Design the block that joins a welding torch to the collision sensor on a robot's wrist. Distances count forward from the sensor's face, down the torch.

- Sensor: four M5 threads, 10 mm deep, on a 26 mm square. A lead leaves its centre. Its rubber boot, Ø52 and Ø53.6 over its band, lies 5 to 36 mm behind the face.
- Torch: parallel to the sensor's axis, beside it. Its insulating sleeve is Ø36 behind the face and Ø26 in front. A nut cover starts at 27 mm.
- A 4 mm wide key stands 1.5 mm proud of the Ø26, on the sensor's side, from 4 to 22 mm.
- A separate cap closes over the torch with four M5 screws, 18 mm either side of it, at 7 and 19 mm.

The torch's nut is tightened to 12 N·m against this part. Spatter falls on it. 1,500 a year.

The torch's axis goes 45 mm from the sensor's. Sleeve and boot band need 18 + 26.8 = 44.8 mm, so they just pass.

I mill the block from 6061-T6, which is light at the end of the arm, and anodise it. It is 46 mm wide and 26 mm thick, which ends 1 mm short of the nut cover. The torch lies in a half-round Ø26 seat. The block stops 0.5 mm below the torch's axis, so that the cap clamps the sleeve before the two meet.

A keyway 4 mm wide and 1.8 mm deep runs through the seat. It sets the torch's angle and takes the nut's torque: 12 / 0.01375 = 870 N on 1.5 × 18 mm is 32 MPa.

The sensor's screws are sunk 8 mm, and an Ø8 hole passes its lead. The cap's threads are 14.5 mm deep, almost three diameters, as they are used often. A low rib stands on one side.

CAD program (CadQuery, mm):

```python
"""Torch holder. X counts forward from the sensor's face; the sensor's axis lies at Y = 0, Z = 58, and the torch's at Y = 0, Z = 103."""

import cadquery as cq

PITCH = {3: 0.5, 4: 0.7, 5: 0.8, 6: 1, 8: 1.25, 10: 1.5, 12: 1.75, 16: 2}
CLEARANCE = {3: 3.4, 4: 4.5, 5: 5.5, 6: 6.6, 8: 9, 10: 11, 12: 13.5, 16: 18}
SENSOR_Z = 58
TORCH_Z, HOLDER_THICK, HOLDER_HALF, TORCH_CLAMP, CLAMP_GAP = 103, 26, 23, 26, 1
HOLDER_RIB, HOLDER_RIB_HEIGHT = (70, 83), 3
TORCH_CORE = 18
TORCH_KEY = 4
KEY_HEIGHT = 8
KEY_SEAT = TORCH_CORE / 2 - 2.5
KEY_PLAY = 0.3

CAP_SCREWS = [(x, y) for x in (7, HOLDER_THICK - 7) for y in (-18, 18)]
HOLDER_TOP = TORCH_Z - CLAMP_GAP / 2
THREAD_END = TORCH_Z - 15
HOLDER_RIB_SIDE = [
    (-HOLDER_HALF, HOLDER_RIB[1] + 5),
    *((-HOLDER_HALF - HOLDER_RIB_HEIGHT, z) for z in reversed(HOLDER_RIB)),
    (-HOLDER_HALF, HOLDER_RIB[0] - 5),
]

# outside
holder = (
    cq.Workplane("YZ")
    .polyline([(-HOLDER_HALF, 35), (HOLDER_HALF, 35), (HOLDER_HALF, HOLDER_TOP), (-HOLDER_HALF, HOLDER_TOP), *HOLDER_RIB_SIDE])
    .close()
    .extrude(HOLDER_THICK)
)
rib_foot = cq.selectors.BoxSelector(
    (-1, -HOLDER_HALF - 0.5, HOLDER_RIB[0] - 6),
    (HOLDER_THICK + 1, -HOLDER_HALF + 0.5, HOLDER_RIB[1] + 6),
)
holder = holder.edges("|X").edges("<Z").fillet(8)
holder = holder.edges("|X").edges(rib_foot).fillet(6.5)
holder = holder.edges("|X").edges("<Y").fillet(1)

# seat of the torch
holder = holder.faces(">X").workplane(origin=(HOLDER_THICK, 0, TORCH_Z)).hole(TORCH_CLAMP)

# sensor screw holes with counterbores, and the way of the sensor's lead
holder = (
    holder.faces(">X")
    .workplane(origin=(HOLDER_THICK, 0, SENSOR_Z))
    .rarray(26, 26, 2, 2)
    .cboreHole(CLEARANCE[5], 10, 8)
    .faces(">X")
    .workplane(origin=(HOLDER_THICK, 0, SENSOR_Z))
    .hole(8)
)

# cap threads
holder = (
    holder.copyWorkplane(cq.Workplane("XY", origin=(0, 0, HOLDER_TOP)))
    .pushPoints(CAP_SCREWS)
    .hole(5, HOLDER_TOP - THREAD_END)
    .pushPoints(CAP_SCREWS)
    .hole(5 - PITCH[5], HOLDER_TOP - THREAD_END + 2 * PITCH[5])
)

# keyway
key_top = TORCH_Z - TORCH_CLAMP / 2 + 1
key_floor = TORCH_Z - KEY_SEAT - KEY_HEIGHT - KEY_PLAY
keyway = cq.Workplane("XY", origin=(HOLDER_THICK / 2, 0, key_floor)).box(
    HOLDER_THICK + 6, TORCH_KEY, key_top - key_floor, centered=(True, True, False)
)

result = holder.cut(keyway)
```
